- One of six cams in a lathe's D1-8 spindle nose. Each draws in one stud of the chuck and locks it.
- Datum: the spindle axis. The cam lies in a 22 mm blind hole that runs parallel to a radius, 19 mm beside it. The hole begins 66 mm out and opens at the flange's rim, about 111 mm out.
- The stud's hole, 26.2 mm, crosses at 85.7 mm out, its centre 19 mm from the cam's axis. With the cam open the stud must pass freely; it must be tight between a quarter and a half turn.
- An M6 set screw from the flange's face reaches the cam 101 mm out. Its tip stands 9.5 mm from the cam's axis.
- The chuck key is square, 11 mm.
- Pull on a stud: about 4 kN under heavy cuts. Chips and coolant; 1,800 a year.

The cam must be a round bar that lets the stud past in one position and wedges it in another. It is turned from 42CrMo4 bar, 21.85 mm across and 41 mm long, so it ends about 4 mm below the rim.

A round bite of 27 mm across the side clears the stud when open. Over 20.5 mm of length the bar is turned down to a 19.6 mm lobe, set 1 mm off the axis. From a quarter to a half turn its surface rises by about 1 mm toward the stud and pulls it in. Full-size bearing lands remain on both sides of the lobe, so the 4 kN goes into the flange.

A groove 6.4 mm wide and 18.5 mm across its floor takes the set screw's tip, so the cam cannot fall out. With a floor 19 mm across the tip would just touch it, and the stud's pull can shift the cam 0.075 mm toward the screw, which would then bind it. At 18.5 mm the tip has 0.25 mm of room, and still 0.175 mm under that pull.

The key's square socket is 10 mm deep and 11.2 mm wide; at 11 mm, the key's own size, the key would not go in. Its corners are rounded to 1.5 mm against cracks in hardening, which leaves 14.6 mm across them. A sharp 11 mm square measures 15.6 mm there, so the key's designer is asked to turn its corners to 14 mm across.

Lobe and socket see high local pressure, so the cam is hardened to 48 HRC and blackened.

The part in OpenSCAD (millimetres):

```openscad
// Nose cam. z is the cam's own axis and points outward; the spindle axis is the line y = -19, z = 0.

$fn = 96;
eps = 0.01;

function about(middle, size) = [middle - size / 2, middle + size / 2];
function size(span) = span[1] - span[0];

STUD_CIRCLE = 171.45;
STUD_HOLE = 26.2;
CAM_D = 22;
CAM_PLAY = 0.15;
CAM_OFFSET = 19;
CAM_R = [66, 107];
CAM_SCREW_R = 101;
CAM_LOBE = about(STUD_CIRCLE / 2, 20.5);
CAM_LOBE_D = 19.6;
CAM_RISE = 1;

SOCKET = 11.2;  // for a key of 11, its corners turned to 14 across
SOCKET_DEPTH = 10;
SOCKET_RADIUS = 1.5;

// A shaft along z with a groove around it; both ends are chamfered.
module shaft(edge = 0.5) {
    r = (CAM_D - CAM_PLAY) / 2;
    groove_r = (CAM_D - 3.5) / 2;  // 0.25 clear of the set screw's tip
    groove = about(CAM_SCREW_R, 6.4);
    rotate_extrude()
        polygon([
            [0, CAM_R[0]],
            [r - edge, CAM_R[0]],
            [r, CAM_R[0] + edge],
            [r, groove[0]],
            [groove_r, groove[0]],
            [groove_r, groove[1]],
            [r, groove[1]],
            [r, CAM_R[1] - edge],
            [r - edge, CAM_R[1]],
            [0, CAM_R[1]]
        ]);
}

// drawn open; between a quarter and a half turn, its lobe draws the chuck's stud in
module nose_cam() {
    difference() {
        union() {
            difference() {
                shaft();
                translate([0, 0, CAM_LOBE[0]])
                    cylinder(d = CAM_D, h = size(CAM_LOBE));
            }
            translate([0, CAM_RISE, CAM_LOBE[0] - eps])
                cylinder(d = CAM_LOBE_D, h = size(CAM_LOBE) + 2 * eps);
        }

        // clearance for the stud
        translate([0, -CAM_OFFSET, STUD_CIRCLE / 2])
            rotate([0, 90, 0])
                cylinder(d = STUD_HOLE + 0.8, h = CAM_D, center = true);

        // square socket for the key
        translate([0, 0, CAM_R[1] - SOCKET_DEPTH])
            linear_extrude(SOCKET_DEPTH + eps)
                offset(r = SOCKET_RADIUS)
                    square(SOCKET - 2 * SOCKET_RADIUS, center = true);
    }
}

nose_cam();
```
